First segment of a short powered finger. Datum: knuckle pin; y to the palm, z outward (mm).
- Gear housing: face at z 15; spigot 11.8 across round y -7.5, to z 20.3, with a lug 4.4 wide to y 0.5; M2 threads at x ±5.4, y 4; a 1.1 slot across its back from z 18.55 to 19.65, floor y -12.85, for a 9.6 wide key.
- Motor: 10 across, on y -7.5, to z 49.3; its 0.9 lead passes beside it, and enters the housing's face at x 5.6, y -3.4, in a 1.6 sleeve.
- Fingertip: ears 13.2 apart; turns 98° about y -1, z 44.5, in a bronze bush, 3.45 across, 12.8 long with its flange, and waisted to 2.8 over its middle 4 to clear the motor.
- Two cord strands leave the housing at x ±4.9, y -1, and pull the fingertip 2.3 palmward and 4.3 beyond its axis, 53 N each. Each runs on two rollers, 3.8 × 1.7, on 1.5 pins.
- A return spring, 3.4 across, hooks on 2.2 behind and 7.1 beyond that axis.
- Tip force 15 N; 300 a year.

Motor, cord, spring and joint share one tube, with holes in several directions. Sintered PA12 makes that in one piece. It is printed on its side, so that the cross holes come out round.

The tube is 12.6 mm across with a 1.1 mm wall, which leaves the motor 0.2 mm all round. A keel on the palm side takes the cord. From z 25 on it is solid but for the cord's slot, and holds the roller pins; small lugs back them up. The first rollers bring the strands inward, the second pair lead them to the joint.

The joint lies on the palm side of the motor, which runs on past it into the rounded nose. The bush sits in 3.7 mm seats, with room for epoxy, so the print's scatter doesn't tilt it.

At the foot a collar fits over the spigot and has the key's slot, with a gap to pry the key out. Two screws go through a 1.8 mm floor, each with a straight 4.2 mm way for the driver.

CAD program (FreeCAD, mm):

```python
"""Short shell."""

import math
import FreeCAD as App
import Part
from FreeCAD import Vector

X, Y, Z = Vector(1, 0, 0), Vector(0, 1, 0), Vector(0, 0, 1)
LEAD_IN = 0.3
CLEAR = {2: 2.2, 2.5: 2.7, 3: 3.2, 4: 4.3}
MOTOR_D = 10
MOTOR_Y = -7.5
TERMINAL = (3.8, -3.6)
HOUSING_PALM = 8.4
HOUSING_CORNER = 2
HOUSING_BACK = 4.3
BAND_Z, BAND_W = 14, 1
SPIGOT_D = 11.8
SPIGOT_END = 20.3
LUG_W = 4.4
LUG_Y = 0.5
FOOT_SCREWS = [(-5.4, 4), (5.4, 4)]
EYELET_AT = (5, -0.9)
EYELET_L = 2.5
CORD_TURN = Vector(EYELET_AT[0] - 0.1, EYELET_AT[1] - 0.05, BAND_Z + BAND_W - EYELET_L / 2)  # where a strand turns on its eyelet's throat
CORD_CHANNEL_D = 1.6
COLLAR_EAR = (5, -1.3)
KEY_Z, KEY_T, KEY_W, KEY_Y, KEY_PLAY, KEY_PRY = 18.6, 1, 9.6, -12.85, 0.05, (0.7, 1)  # the last: width and depth of the gap in which a blade lifts the key
FRONT = BAND_Z + BAND_W
LEAD_D = 0.9
SLEEVE_D = 1.6
LEAD_WAY = [Vector(at) for at in ((4.4, -7, HOUSING_BACK), (5.6, -3.4, FRONT), (4.6, -2.8, SPIGOT_END), (*TERMINAL, 24.5))]
CORD_D = 0.6
SHORT = 53
NOSE_T = 3.4
TUBE_R, KEEL_R, KEEL_Y, SHELL_WALL, NOSE_R = 6.3, 4.9, -1.3, 1.1, 3.8
COLLAR_R, COLLAR_END, COLLAR_EDGE, SHELL_FOOT_T, DRIVER_WAY_D = 7.3, 21.5, 0.6, 1.8, 4.2
SHELF_Y, SHELF_Z, CORD_SLOT_Y = -2.6, 25, 2.2  # from here on the keel is solid, but for the tendon's slot
JOINT_Y = -1
JOINT_BACK = 8.5
JOINT_BOSS_R = 3
JOINT_BOSS_W = 11.8
JOINT_SEAT_D = 3.7
SMALL_PIN_D = 1.5
KNURL = 0.05
SMALL_HOLE_D = SMALL_PIN_D - KNURL
ROLLER_D = 3.8
ROLLER_L = 1.7
ROLLER_GROOVE_D = 1
ROLLER_PLAY = 0.2
ROLLER_PIN_L = 7
SHORT_PIN_L = 5
FIRST_ROLLER_Z, ROLLER_LUGS = 27, (1.8, 2.2)  # the lugs' radii
SECOND_ROLLER = (3.5, -9)
SPRING_ROOT = (-2.2, 7.1)
NOSE_RELIEF = [(4.5, -6), (1.8, -2.7), (3.2, -0.9), (3.2, 0.9), (2.2, 2.4), (0.6, 3.3), (0.3, 7), (-1, 9), (9, 9), (9, -6)]
SPRING_SLOT = 3.8
CORD_X, CORD_R = ROLLER_L / 2, (ROLLER_D - ROLLER_GROOVE_D + CORD_D) / 2  # where a strand lies on its second roller
EAR_W = 16.4
MOTOR_PLAY = 0.2


def slab(xs, ys, zs):
    """A box between these bounds."""
    return Part.makeBox(*(abs(b - a) for a, b in (xs, ys, zs)), Vector(min(xs), min(ys), min(zs)))


def rod(at, way, d, length):
    """A cylinder from `at` along `way`."""
    return Part.makeCylinder(d / 2, length, Vector(at), way)


def hull(discs):
    """The face round discs (x, y, radius), listed anticlockwise."""
    ends = []
    for (x0, y0, r0), (x1, y1, r1) in zip(discs, discs[1:] + discs[:1]):
        out = math.atan2(y1 - y0, x1 - x0) - math.acos((r0 - r1) / math.hypot(x1 - x0, y1 - y0))
        ends.append(out)
    on = lambda disc, a: Vector(disc[0] + disc[2] * math.cos(a), disc[1] + disc[2] * math.sin(a), 0)
    edges = []
    for k, disc in enumerate(discs):
        a, b = ends[k - 1], ends[k]
        edges.append(Part.Arc(on(disc, a), on(disc, a + (b - a) % math.tau / 2), on(disc, b)).toShape())
        edges.append(Part.LineSegment(on(disc, b), on(discs[(k + 1) % len(discs)], b)).toShape())
    return Part.Face(Part.Wire(edges))


def arch(half, back, palm, corner):
    """A digit's section: half round at the back, straight sides to the palm."""
    return hull([(0, back + half, half), (half - corner, palm - corner, corner), (corner - half, palm - corner, corner)])


def prism(face, z0, z1):
    return face.translated(Vector(0, 0, z0)).extrude(Vector(0, 0, z1 - z0))


def across(points, x0, x1):
    """A side view (y, z) drawn across x."""
    outline = [Vector(x0, y, z) for y, z in points]
    return Part.Face(Part.makePolygon(outline + outline[:1])).extrude(Vector(x1 - x0, 0, 0))


def edges_at(solid, z):
    """The edges that lie at this height."""
    return [e for e in solid.Edges if abs(e.CenterOfMass.z - z) < 0.001]


def band_section(r):
    return arch(r, MOTOR_Y - r, HOUSING_PALM, HOUSING_CORNER + 0.5)


def mirrored(at, side):
    return Vector(side * at.x, at.y, at.z)


def tube_section(inset=0):
    """A finger's keel takes the tendon."""
    return hull([(0, MOTOR_Y, TUBE_R - inset), (0, KEEL_Y, KEEL_R - inset)])


def collar_section(r, ear):
    return hull([(0, MOTOR_Y, r), (*COLLAR_EAR, ear), (-COLLAR_EAR[0], COLLAR_EAR[1], ear)])


def second_roller(length):
    return JOINT_Y + SECOND_ROLLER[0], length - JOINT_BACK + SECOND_ROLLER[1]


def cord_plane(length):
    """The plane, tilted about x, in which both strands run from the eyelets to the second rollers; its origin lies between the first rollers."""
    y, z = second_roller(length)
    slope = (y - CORD_R - CORD_TURN.y) / (z - CORD_TURN.z)
    origin = Vector(0, CORD_TURN.y + (FIRST_ROLLER_Z - CORD_TURN.z) * slope, FIRST_ROLLER_Z)
    return App.Placement(origin, App.Rotation(X, -math.degrees(math.atan(slope))))


def first_rollers(length):
    """Each lies in that plane, outside its strand, and turns it straight at its second roller: place and axis."""
    plane = cord_plane(length)
    return [(plane.multVec(Vector(side * (CORD_X + CORD_R), 0, 0)), plane.Rotation.multVec(Y)) for side in (-1, 1)]


def cord_channel(length, side):
    """From an eyelet to its first roller: start, direction and length."""
    start = mirrored(CORD_TURN, side)
    run = cord_plane(length).multVec(Vector(side * CORD_X, 0, 0)) - start
    return start, run, run.Length


def socket(length):
    """What every shell has cut from it: the room of spigot, key and lead, and a straight way to each screw."""
    key, (pry_w, pry_depth), key_top = KEY_W / 2 + 0.2, KEY_PRY, KEY_Z + KEY_T + 3 * KEY_PLAY
    spigot_r = SPIGOT_D / 2 + 0.1
    lead_in = Part.makeCone(spigot_r + LEAD_IN, spigot_r, LEAD_IN, Vector(0, MOTOR_Y, FRONT))
    lead_in.rotate(Vector(0, MOTOR_Y, FRONT), Z, 90)  # its seam lies on the open side
    cuts = [
        prism(collar_section(spigot_r, 1.2), FRONT, SPIGOT_END + 0.1),
        lead_in,
        slab((-LUG_W / 2 - 0.15, LUG_W / 2 + 0.15), (MOTOR_Y, LUG_Y + 0.15), (FRONT, SPIGOT_END + 0.1)),
        slab((-key, key), (KEY_Y - 5, KEY_Y), (KEY_Z - 3 * KEY_PLAY, key_top)),
        slab((-key, key), (KEY_Y - 5, MOTOR_Y - COLLAR_R + pry_depth), (key_top, key_top + pry_w)),
    ]
    for a, b, d in zip(LEAD_WAY[1:], LEAD_WAY[2:], (SLEEVE_D + 0.5, LEAD_D + 0.5)):
        way = (b - a).normalize()
        cuts.append(rod(a - way * 0.4, way, d, (b - a).Length + 0.4))
    for x, y in FOOT_SCREWS:
        cuts.append(rod((x, y, FRONT), Z, CLEAR[2], SHELL_FOOT_T))
        cuts.append(rod((x, y, FRONT + SHELL_FOOT_T), Z, DRIVER_WAY_D, length))
    return cuts


def motor_room(length, window):
    """A finger's inside: the motor, the way of its lead, and past the first rollers the tendon's slot."""
    end = length - NOSE_T
    shelf = slab((-TUBE_R, TUBE_R), (SHELF_Y, SHELF_Y + 2 * KEEL_R), (SHELF_Z, end))
    shelf = shelf.cut(rod((0, MOTOR_Y, SHELF_Z), Z, MOTOR_D + 2 * MOTOR_PLAY, end - SHELF_Z))
    return [
        prism(tube_section(SHELL_WALL), FRONT, end).cut(shelf),
        slab((-window, window), (MOTOR_Y, CORD_SLOT_Y), (FIRST_ROLLER_Z + ROLLER_D / 2, end)),
    ]


length = SHORT

z, window, (roller_y, roller_z), room = length - JOINT_BACK, ROLLER_L + ROLLER_PLAY, second_roller(length), ROLLER_D + 2 * ROLLER_PLAY
slope = [(LUG_Y + 1.2, COLLAR_END), (HOUSING_PALM, FRONT + SHELL_FOOT_T), (HOUSING_PALM, COLLAR_END)]

collar = prism(band_section(COLLAR_R), FRONT, COLLAR_END)
collar = collar.makeChamfer(COLLAR_EDGE, edges_at(collar, COLLAR_END))
collar = collar.cut(across(slope, -EAR_W, EAR_W))
tube = prism(tube_section(), FRONT, length)
tube = tube.makeFillet(NOSE_R, edges_at(tube, length))
part = collar.fuse(tube).removeSplitter()

lugs = [
    rod((-JOINT_BOSS_W / 2, JOINT_Y, z), X, 2 * JOINT_BOSS_R, JOINT_BOSS_W),
    rod((-ROLLER_PIN_L / 2, roller_y, roller_z), X, 2 * ROLLER_LUGS[1], ROLLER_PIN_L),
]
for at, way in first_rollers(length):
    lugs.append(rod(at, way, 2 * ROLLER_LUGS[0], SHORT_PIN_L / 2))
for lug in lugs:
    part = part.fuse(lug).removeSplitter()

cuts = motor_room(length, window) + socket(length)
for side in (-1, 1):
    at, way, run = cord_channel(length, side)
    cuts.append(rod(at, way, CORD_CHANNEL_D, run - ROLLER_D / 2))
gap_w, gap_h = ROLLER_L + 2 * ROLLER_PLAY, room + 0.4
gap = slab((-EAR_W / 2, EAR_W / 2), (-gap_w / 2, gap_w / 2), (-gap_h / 2, gap_h / 2))
cuts.append(gap.transformed(cord_plane(length).toMatrix()))  # the first rollers go in from the sides
for at, way in first_rollers(length):
    cuts.append(rod(at - way * (SHORT_PIN_L / 2 + 1), way, SMALL_HOLE_D, SHORT_PIN_L + 2))
cuts.append(across([(JOINT_Y + a, z + b) for a, b in NOSE_RELIEF], -EAR_W, EAR_W))
cuts.append(slab((-window, window), (JOINT_Y, 10), (roller_z - room / 2 - 0.4, z)))
cuts.append(slab((-SPRING_SLOT / 2, SPRING_SLOT / 2), (JOINT_Y - 6, 10), (z, length)))
for y, at, d in ((JOINT_Y, z, JOINT_SEAT_D), (JOINT_Y + SPRING_ROOT[0], z + SPRING_ROOT[1], SMALL_HOLE_D), (roller_y, roller_z, SMALL_HOLE_D)):
    cuts.append(rod((-EAR_W, y, at), X, d, 2 * EAR_W))
for tool in cuts:
    part = part.cut(tool)

result = part.removeSplitter()
Part.show(result)
```
